The end segment of a prosthetic thumb, 200 a year, carries a rubber pad that bears 40 N. From its joint (y toward the palm, z along the thumb) it turns with a 3 mm pin between ears 9.6 mm apart, opening 12 degrees and closing 20; a second pin, 2.5 mm, at (14.5,0), holds a strut 6 mm wide with an eye of 3 mm radius, which comes from below, and in the strut's fork the drive's link, 2 mm thick with a like eye, which pulls toward (9,-14). The joint's pin then bears about 250 N and the second 220 N. The pad sits on a face from (15.5,6.6) to (20,15.2) with a 2 mm keel in the middle plane, crossed by a 1.7 x 8 tapping screw at (15.2,12.7).

A thumb's shape with a slot, a groove and two bearings in it suits powder printing in PA12 at this number. The pin holes are reamed afterwards.

The tongue at the joint is 9 mm wide, 0.3 mm clear of each ear, and its hole is 0.03 mm tight on the knurled pin: 250 / (3 x 9) = 9 MPa.

The second pin needs more care, because the strut's slot, 6.4 mm wide, takes the middle of its seat. A boss 12 mm wide leaves 2.8 mm on each side, so 220 / (2.5 x 5.6) = 16 MPa. The boss is 7.6 mm across, which keeps 2.55 mm of nylon round the pin. The pin grips by its knurl alone, so its shank does not spread the boss.

The tip leans 39 degrees toward the palm, to bring the pad round to the fingers. The keel's groove and the screw hold the pad against peeling.

The part in build123d (millimetres):

```python
"""Thumb tip."""

import math
from collections import namedtuple
from build123d import *

JOINT_PIN = 3
ROD_PIN = 2.5
NYLON_PRESS = -0.03
GAP = 0.2
TAPPER_D, TAPPER_L, TAPPER_PILOT, TAPPER_HEAD, TAPPER_SEAT = 1.7, 8, 1.3, 3.4, 3.6
PAD_KEEL_W = 2
STRUT_HEAD = (14.5, 0)
STRUT_W = 6
STRUT_EYE_R = 3
THUMB_EAR_R = 3.8
THUMB_TONGUE_W = 9
TIP_ORIGIN, TIP_ANGLE = 7, 39
TIP_BOSS_D, TIP_BOSS_W = 7.6, 12  # round the pin of link and strut: 1.5 of its diameters from its centre to the edge, over its whole length
TIP_ROWS = [(-10, 7.2, -9.6, 6, 3), (0, 7.8, -9, 9.8, 3), (8, 8.3, -7.8, 10, 2.6), (15, 7.8, -6.4, 8.3, 2.3), (20.3, 6.3, -5, 6, 2.2), (23.5, 4, -3.2, 3.7, 2.1), (25, 1.3, -1, 1.2, 2)]
TIP_PAD_LINE, TIP_PAD_SCREW = [(13, 8), (2.5, 10.5), (0.5, 20), (-8, 22.5)], (-1.6, 15)
TIP_KEEL = [(*TIP_PAD_SCREW, 2.4), (3.4, 14, 2.4)]
PITCH = {1.6: 0.35, 2: 0.4, 2.5: 0.45, 3: 0.5, 4: 0.7, 10: 1.5}
X = (1, 0, 0)
Z = (0, 0, 1)
LEFT = (-1, 0, 0)


def polar(r, angle, about=(0, 0)):
    return about[0] + r * math.cos(math.radians(angle)), about[1] + r * math.sin(math.radians(angle))


def outline(corners):
    """A face from corners (u, v), or (u, v, radius) where they are rounded."""
    face = Face(Wire.make_polygon([c[:2] for c in corners]))
    for c in corners:
        if len(c) > 2:
            face = face.fillet_2d(c[2], [min(face.vertices(), key=lambda v: math.dist(tuple(v)[:2], c[:2]))])
    return face


def belt(wheels):
    """A face inside a belt laid anticlockwise round circles (u, v, radius); radius 0 is a corner, a negative one a hollow."""
    runs = []
    for (u, v, r), (p, q, s) in zip(wheels, wheels[1:] + wheels[:1]):
        normal = math.degrees(math.atan2(q - v, p - u) - math.acos((r - s) / math.hypot(p - u, q - v)))
        runs.append((polar(r, normal, (u, v)), polar(s, normal, (p, q)), normal))
    edges = []
    for (u, v, r), before, after in zip(wheels, runs[-1:] + runs[:-1], runs):
        if r:
            turn = (after[2] - before[2]) % 360 - 360 * (r < 0)
            edges.append(Edge.make_three_point_arc(before[1], polar(r, before[2] + turn / 2, (u, v)), after[0]))
        edges.append(Edge.make_line(after[0], after[1]))
    return Face(Wire(edges))


def across(face, x0, x1=None, mode=Mode.ADD):
    """Extrudes a (y, z) outline from x0 to x1, or x0 wide about the middle."""
    x0, x1 = (-x0 / 2, x0 / 2) if x1 is None else sorted((x0, x1))
    extrude(Plane.YZ.offset(x0) * face, x1 - x0, dir=X, mode=mode)


def disc(u, v, d):
    return Face(Wire.make_circle(d / 2, Plane((u, v, 0))))


def turned(profile, mode=Mode.ADD, at=Location()):
    """Revolves an (r, z) profile."""
    revolve(at * (Plane.XZ * outline(profile)), Axis(spot(at, 0, 0, 0), way(at, Z)), mode=mode)


def spot(place, *point):
    return tuple((place * Pos(*point)).position)


def way(place, direction):
    return tuple((place * Pos(*direction)).position - place.position)


def between(rows, count, spacing=None):
    """Rows at even steps on smooth curves that pass through the given ones and never overshoot them."""
    steps = [spacing(a, b) if spacing else b[0] - a[0] for a, b in zip(rows, rows[1:])]
    rates = [[(v - u) / h for u, v in zip(a, b)] for a, b, h in zip(rows, rows[1:], steps)]
    slopes = [rates[0], *([2 * p * q / (p + q) if p * q > 0 else 0 for p, q in zip(a, b)] for a, b in zip(rates, rates[1:])), rates[-1]]
    out = []
    for i in range(count):
        s, k = i * sum(steps) / (count - 1), 0
        while k < len(steps) - 1 and s > steps[k]:
            s, k = s - steps[k], k + 1
        t, h = s / steps[k], steps[k]
        out.append([(1 + 2 * t) * (1 - t) ** 2 * a + t * (1 - t) ** 2 * h * p + t * t * (3 - 2 * t) * b + t * t * (t - 1) * h * q
                    for a, b, p, q in zip(rows[k], rows[k + 1], slopes[k], slopes[k + 1])])
    return out


def loop(points):
    return Wire([Edge.make_spline([Vector(p) for p in points], periodic=True, parameters=list(range(len(points) + 1)))])


def oval(angle, fullness):
    """A point on the unit superellipse: fullness 2 is a circle, 4 nearly a square."""
    c, s = polar(1, angle)
    r = (abs(c) ** fullness + abs(s) ** fullness) ** (-1 / fullness)
    return r * c, r * s


def limb(rows):
    """A smooth segment along z through rows (z, half width, back, palm side, fullness)."""
    sections = []
    for z, half, y0, y1, n in between(rows, 24, lambda a, b: math.hypot(b[0] - a[0], max(abs(v - u) for u, v in zip(a[1:4], b[1:4])))):
        ring = [oval(67.5 + 22.5 * k, n) for k in range(16)]
        sections.append(loop([(half * u, (y0 + y1) / 2 + (y1 - y0) / 2 * v, z) for u, v in ring]))
    return Solid.make_loft(sections)


Hole = namedtuple("Hole", "kind at along d depth sink", defaults=[0])


def tap_drill(hole):
    """Diameter and depth of the hole that is drilled for a thread."""
    return round(hole.d - PITCH[hole.d], 2), hole.depth + 2 * PITCH[hole.d]


def cut_holes(holes):
    for hole in holes:
        r, depth = hole.d / 2, hole.depth
        profile = [(0, 0), (hole.sink / 2, 0), (r, hole.sink / 2 - r)] if hole.sink else [(0, 0), (r, 0)]
        profile.append((r, depth))
        if hole.kind == "tap":
            core, deep = tap_drill(hole)
            profile += [(core / 2, depth), (core / 2, deep)]
            r, depth = core / 2, deep
        profile.append((0, depth + (r * math.tan(math.radians(20)) if hole.kind in ("tap", "drill") else 0)))
        turned(profile, Mode.SUBTRACT, Plane(hole.at, z_dir=hole.along).location)


def pin_hole(at, d, width):
    """A reamed hole along x, through a piece of that width."""
    return Hole("ream", (width / 2, *at), LEFT, d, width)


TIP_AXIS = Pos(0, TIP_ORIGIN, 0) * Rot(-TIP_ANGLE, 0, 0)


def pad_zone(points):
    """All that lies on the palm side of a pad's seat."""
    return outline([*points, (points[-1][0], points[-1][1] + 10), (20, points[-1][1] + 10), (20, points[0][1])])


def tapper_holes(at, split=0):
    """Head room and clearance from the +x side as far as x = split, here the far wall of the keel's groove, and the pilot beyond it."""
    return [Hole("flat", (10, *at), LEFT, TAPPER_HEAD, 10 - TAPPER_SEAT), Hole("through", (TAPPER_SEAT, *at), LEFT, TAPPER_D + GAP, TAPPER_SEAT - split),
            Hole("flat", (split, *at), LEFT, TAPPER_PILOT, split + TAPPER_L - TAPPER_SEAT + 0.5)]


TIP_HOLES = [pin_hole((0, 0), JOINT_PIN + NYLON_PRESS, THUMB_TONGUE_W), pin_hole(STRUT_HEAD, ROD_PIN, 18)]  # the second pin grips by its knurl alone
TIP_SCREW = spot(TIP_AXIS, 0, *TIP_PAD_SCREW)[1:]

with BuildPart() as tip:
    add(limb(TIP_ROWS))
    across(pad_zone(TIP_PAD_LINE), 20, mode=Mode.SUBTRACT)
    across(belt(TIP_KEEL), PAD_KEEL_W, mode=Mode.SUBTRACT)
with BuildPart() as segment:
    add(TIP_AXIS * tip.part)
    across(belt([(0, 0, 3.5), (*STRUT_HEAD, 3.5), (40, 20, 0), (20, 40, 0), (-4, 20, 0)]), 20, mode=Mode.INTERSECT)
    across(disc(*STRUT_HEAD, TIP_BOSS_D), TIP_BOSS_W)
    for side in (1, -1):
        across(belt([(0, 0, THUMB_EAR_R + 0.4), (-8, -1, 0), (-8, -6, 0), (10, -6, 0), (10, -4, 0)]), side * THUMB_TONGUE_W / 2, side * 10, Mode.SUBTRACT)
        across(disc(*STRUT_HEAD, TIP_BOSS_D), side * TIP_BOSS_W / 2, side * 10, Mode.SUBTRACT)
    across(belt([(*STRUT_HEAD, STRUT_EYE_R + 0.3), (6, -5, 0), (22, -5, 0), (22, 0, 0)]), STRUT_W + 2 * GAP, mode=Mode.SUBTRACT)
    cut_holes(TIP_HOLES + tapper_holes(TIP_SCREW, -PAD_KEEL_W / 2))

result = segment.part
```
